One piece must hold an air timer and two 250 V switches as a removable module; 30,000 a year, dry. Datum: the plunger's axis above the stem's pivot; y along the plunger, z up; mm.

- Base posts: tops at z −12; M3 screws (±10, 3), 2.7 pegs (±23, −2.5).
- Stem: 6 thick, up through the origin, ±5° about z −28.
- Plunger: 3.5 diameter, 4.5 stroke. Its slider is 7.2 wide, reaches z −9.85, and has a 28 crossbar that must stop at y −15.
- Drive spring: 11.5 outside, 7.9 N, seated at y 8.5.
- Air chamber: faces y 19 across a 1.5 diaphragm, to be squeezed to 1.2; six 2.2 tapping screws on radius 19; 22 piston in a 28 bore; 2.5 pin at z 19.
- Switches: undersides z −2.75; 2.35 holes, 9.5 apart, about (±15.5, −7.5).
- Guard: underside z 3.75; 2.2 screws (±17, −18).

Live switches sit on it, so the material is flame-retardant PBT with 30% glass, moulded. The glass also keeps the timer's distances steady. One slide forms the front plate's face and all holes along the plunger; everything else draws vertically.

The floor is 2 mm thick and the front plate 2.5 mm, braced by two ribs under the floor. A bush on the floor guides the plunger and seats the spring at y 8.5.

Two cheeks guide the slider with 0.15 mm of play a side. Their ends at y −15 are the crossbar's stop, so guide and stop are the same walls. They also part the switches' tags from the stem.

Six spigots stand 2.2 mm proud of the plate and enter 1 mm recesses in the chamber. They bottom there, which fixes the diaphragm's gap at 1.2 mm however hard the screws are driven. The switches drop on 2.15 mm pegs and need no screws, as the guard holds them down.

The model, in FreeCAD:

```python
"""Frame."""

from math import cos, radians, sin, sqrt, tan

import FreeCAD as App
import Part
from FreeCAD import Vector

MOUNTS = [(-10, 3), (10, 3)]
PEGS = [(-23, -2.5), (23, -2.5)]
DRIVE_SPRING = (0.7, 11.5, 4, 25)  # wire, outside, active coils and free length; 7.9 N at rest
ROOT_R = 0.5
FLOOR_W, FLOOR_BACK, FLOOR_Z, FLOOR_T, FRAME_DRAFT = 55, -26.5, -12, 2, 0.6
PLATE_Y, PLATE_T, BUSH_Y, BUSH_H = 19, 2.5, 8.5, 18
CHEEK_Y, CHEEK_L, CHEEK_T, SLIDE_PLAY = -15, 17, 1.7, 0.15
POST_CORE = 7.5
PLUNGER_D = 3.5
SLEEVE_D = 7.2
PISTON_D = 22
FLANGE_R = 22.5
BOLT_R = 19
LOBE_R = 5.5
CAVITY_R = 14
SPIGOT_D = 4
SPIGOT_H = 1
SHEET_GAP = 1.2
VALVE_R = 19
DUMP_D = 2.5
SWITCH, SWITCH_X, SWITCH_HOLES, SWITCH_HOLE_D, SWITCH_TOP = (6.4, 10.2, 19.8), 15.5, 9.5, 2.35, 7.3
BUTTON_H = 1.7
PRESS = 1.5
STRIP_X = 13
STRIP_Y = -18
STRIP_PITCH = 8
SIDES, CENTRE = (-1, 1), [(0, 0)]
SLOPE = tan(radians(FRAME_DRAFT))
FLOOR_TOP = FLOOR_Z + FLOOR_T
LID_Z = SLEEVE_D / 2 + SLIDE_PLAY
CASE_Y = CHEEK_Y - PRESS + BUTTON_H
SWITCH_Y = CASE_Y + SWITCH_TOP
SWITCH_Z = LID_Z - 0.1 - SWITCH[0] / 2
BOLTS = [(BOLT_R * cos(radians(a)), BOLT_R * sin(radians(a))) for a in range(30, 360, 60)]
SWITCH_PEGS = [(s * SWITCH_X + k * SWITCH_HOLES / 2, SWITCH_Y) for s in SIDES for k in SIDES]
STRIP_SCREWS = [(s * (STRIP_X + STRIP_PITCH / 2), STRIP_Y) for s in SIDES]


def station(y):
    """A plane across the plunger, with its x up and its z toward the air chamber."""
    return App.Placement(
        Vector(0, y, 0), App.Rotation(Vector(0, 0, 1), Vector(1, 0, 0), Vector(0, 1, 0), "XYZ")
    )


def edges_along(shape, axis):
    """The straight edges of a shape that are parallel to an axis."""
    return [
        e for e in shape.Edges if isinstance(e.Curve, Part.Line) and e.Curve.Direction.cross(axis).Length < 1e-4
    ]


def posts(places, d, start, end, draft=0, plane=App.Placement()):
    """Round posts or holes of diameter d at the height end, which widen toward start by their draft."""
    height = abs(end - start)
    wide = d / 2 + height * tan(radians(draft))
    axis = Vector(0, 0, 1 if end > start else -1)
    solids = []
    for x, y in places:
        base = Vector(x, y, start)
        if draft:
            solids.append(Part.makeCone(wide, d / 2, height, base, axis))
        else:
            solids.append(Part.makeCylinder(d / 2, height, base, axis))
    group = Part.makeCompound(solids)
    group.Placement = plane
    return group


def drafted_block(x, y, width, length, r, height):
    """A block with rounded corners, which rises from the floor and narrows by the frame's draft."""
    a, b = width / 2 - r, length / 2 - r
    top = r - height * SLOPE
    # drawn with its height along y, then stood up
    corners = [
        Part.makeCone(r, top, height, Vector(i * a, 0, j * b), Vector(0, 1, 0)) for i in SIDES for j in SIDES
    ]
    along = Part.makeWedge(-a, 0, -b - r, -b - top, -a, a, height, b + r, b + top, a)
    across = Part.makeWedge(-a - r, 0, -b, -b, -a - top, a + r, height, b, b, a + top)
    block = along.fuse([across] + corners).removeSplitter()
    block.Placement = App.Placement(Vector(x, y, FLOOR_TOP), App.Rotation(Vector(1, 0, 0), 90))
    return block


def lobe(big, small, reach):
    """A circle at the origin and a smaller one out along x, with their tangents."""
    s = (big - small) / reach
    c = sqrt(1 - s * s)
    p1 = Vector(big * s, big * c, 0)
    p2 = Vector(big * s, -big * c, 0)
    p3 = Vector(reach + small * s, -small * c, 0)
    p4 = Vector(reach + small * s, small * c, 0)
    outline = [
        Part.Arc(p1, Vector(-big, 0, 0), p2).toShape(),
        Part.LineSegment(p2, p3).toShape(),
        Part.Arc(p3, Vector(reach + small, 0, 0), p4).toShape(),
        Part.LineSegment(p4, p1).toShape(),
    ]
    return Part.Face(Part.Wire(outline))


seat = SWITCH_Z - SWITCH[0] / 2
front = station(PLATE_Y)

frame = Part.makeBox(FLOOR_W, PLATE_Y - FLOOR_BACK, FLOOR_T, Vector(-FLOOR_W / 2, FLOOR_BACK, FLOOR_Z))
frame = frame.makeFillet(
    3, [e for e in edges_along(frame, Vector(0, 0, 1)) if e.CenterOfMass.y < FLOOR_BACK + 0.01]
)

# front plate
foot_points = [
    Vector(FLOOR_Z, -FLANGE_R - 1, 0),
    Vector(2, 0.05 - FLANGE_R, 0),
    Vector(2, FLANGE_R - 0.05, 0),
    Vector(FLOOR_Z, FLANGE_R + 1, 0),
]
plate_foot = Part.Face(Part.makePolygon(foot_points + foot_points[:1])).extrude(Vector(0, 0, -PLATE_T))
draft_points = [
    Vector(-FLOOR_W, PLATE_Y - PLATE_T + y, FLOOR_Z + z)
    for y, z in [(0, 0), (40 * SLOPE, 40), (-5, 0), (40 * SLOPE, -40)]
]
plate_draft = Part.Face(Part.makePolygon(draft_points + draft_points[:1])).extrude(Vector(2 * FLOOR_W, 0, 0))
plate = lobe(FLANGE_R, LOBE_R, VALVE_R).extrude(Vector(0, 0, -PLATE_T)).fuse(plate_foot)
plate.Placement = front
plate = plate.cut(plate_draft).removeSplitter()
frame = frame.fuse(plate).removeSplitter()

# spigots set the diaphragm's squeeze, and take the chamber's screws
frame = frame.fuse(posts(BOLTS, SPIGOT_D - 0.1, 0, SHEET_GAP + SPIGOT_H, 1, front))

# the plunger's bush
frame = frame.fuse(drafted_block(0, BUSH_Y - PLATE_T / 2, DRIVE_SPRING[1] + 2, PLATE_T + 0.1, 0.5, BUSH_H))

# cheeks guide and stop the slider, and part the switches' tags from the stem
for side in SIDES:
    frame = frame.fuse(
        drafted_block(
            side * (LID_Z + CHEEK_T / 2),
            CHEEK_Y + CHEEK_L / 2,
            CHEEK_T,
            CHEEK_L + 2 * SLOPE * (-SLEEVE_D / 2 - FLOOR_TOP),
            0.4,
            LID_Z - FLOOR_TOP,
        )
    )

frame = (
    frame.fuse(posts(STRIP_SCREWS, 4.8, FLOOR_TOP, LID_Z, FRAME_DRAFT))
    .fuse(posts(SWITCH_PEGS, 3.6, FLOOR_TOP, seat, 1))
    .fuse(posts(SWITCH_PEGS, SWITCH_HOLE_D - 0.2, seat, SWITCH_Z + 2, 0.5))
    .removeSplitter()
)
frame = frame.makeFillet(
    ROOT_R,
    [e for e in edges_along(frame, Vector(1, 0, 0)) if BUSH_Y + 1 < e.CenterOfMass.y < PLATE_Y - 1],
)

# the edges where bosses rise from the floor
boss_edges = []
for edge in frame.Edges:
    c = edge.CenterOfMass
    if abs(c.x) < 25 and -25 < c.y < BUSH_Y + 1 and abs(c.z - FLOOR_TOP) < 0.01:
        boss_edges.append(edge)
frame = frame.makeFillet(ROOT_R, boss_edges)

# ribs under the floor brace the front plate
rib_w, rib_l, rib_in = 1.6 / 2, PLATE_Y - PLATE_T / 2, 4 * tan(radians(1))
for side in SIDES:
    rib = Part.makeWedge(
        -rib_w, 0, -rib_l, rib_in - rib_l, rib_in - rib_w, rib_w, 4, rib_l, rib_l - rib_in, rib_w - rib_in
    )
    rib.Placement = App.Placement(Vector(side * 29.5 / 2, 0, FLOOR_Z), App.Rotation(Vector(1, 0, 0), -90))
    frame = frame.fuse(rib)
frame = frame.removeSplitter()

# openings for the stem and the piston
stem_w = 2 * LID_Z - 0.1
stem_opening = Part.makeBox(stem_w, 12.4, FLOOR_T + 4, Vector(-stem_w / 2, -12.4 / 2, FLOOR_Z - 2))
stem_opening = stem_opening.makeFillet(3, edges_along(stem_opening, Vector(0, 0, 1)))
piston_opening = Part.makeBox(
    PISTON_D - 1,
    PLATE_Y - PLATE_T - BUSH_Y - 0.6,
    FLOOR_T + 4,
    Vector(-(PISTON_D - 1) / 2, BUSH_Y + 0.6, FLOOR_Z - 2),
)
frame = frame.cut(stem_opening).cut(piston_opening)

frame = (
    frame.cut(posts(STRIP_SCREWS, 1.7, LID_Z, FLOOR_Z + POST_CORE, 0.5))
    .cut(posts(STRIP_SCREWS, 2.3, FLOOR_Z, FLOOR_Z + POST_CORE, 1))
    .cut(posts(MOUNTS, 3.4, FLOOR_TOP + 1, FLOOR_Z, 1))
    .cut(posts(PEGS, 3.2, FLOOR_TOP, FLOOR_Z, 1))
)

# the frame's level holes, through the front plate and the bush
frame = (
    frame.cut(posts(CENTRE, 2 * CAVITY_R, 0, -PLATE_T - 0.5, plane=front))
    .cut(posts(CENTRE, PLUNGER_D + 0.2, 0, BUSH_Y - PLATE_T - 1 - PLATE_Y, plane=front))
    .cut(posts([(VALVE_R, 0)], DUMP_D + 1, 0, -PLATE_T - 0.5, plane=front))
    .cut(posts(BOLTS, 1.7, SHEET_GAP + SPIGOT_H, -PLATE_T - 0.5, 0.5, front))
    .removeSplitter()
)

result = frame
Part.show(result)
```
